- Each finger of a self-folding gripper has two stiff lengths. This part bonds the paper on the gripping side of either length to the heat-shrinking core above.
- Middle length: hinge lines at X = 0 and X = 27 mm. End length: a hinge line at X = 0 and the free fingertip at X = 26 mm. One shape should serve both.
- Width: from the edge of a 1.5 mm slit centred on Y = 0 to the sheet's edge at Y = 25 mm.
- The hinges fold toward this side by up to 90°. The core must be bare around each line, and the edges must not touch when folded. The flexure lies 0.56 mm from the gripping face.
- The paper is cut to the same edges as this part.
- It sees 130 °C while the core pulls with 0.175 N per mm.
- 160 a year.

A bond that holds at 130 °C and needs no curing points to double-sided silicone tape: a 0.025 mm polyester carrier, 0.075 mm overall, rated for 200 °C. It is rolled on cold, so the core doesn't start to shrink during assembly.

At a 90° fold, an edge on the gripping face must stand at least 0.56 mm back from the corner of the fold, or the two sides meet. I set it back 1 mm from the hinge line, which makes a 2 mm channel and leaves room for the core as it shortens and thickens.

That setback also gives both lengths the same shape: 27 - 2 = 25 mm for the middle, and 26 - 1 = 25 mm for the end. Across the finger it runs from 0.75 to 25 mm, so the part is a rectangle of 25 x 24.25 mm. The channels are laser-cut.

CAD program (OpenSCAD, mm):

```openscad
// Lower finger film. The origin is at X = 13.5, Y = 12.5 mm of the brief, at half the film's thickness.

$fn = 96;

PLATE = 25;
MIDDLE = 27;  // knuckle to the tip joint
SLIT = 1.5;  // one pass of the smallest cutter, and wide enough that its edges don't jam when the hub sags
FINGER_CHANNEL = 2;
CARRIER = 0.025;
ADHESIVE = 0.025;
FILM = CARRIER + 2 * ADHESIVE;

// Half a channel is cut from each end, and half the slit from the front edge.
translate([(FINGER_CHANNEL - MIDDLE) / 2, (SLIT - PLATE) / 2, -FILM / 2])
    cube([MIDDLE - FINGER_CHANNEL, PLATE - SLIT / 2, FILM]);
```
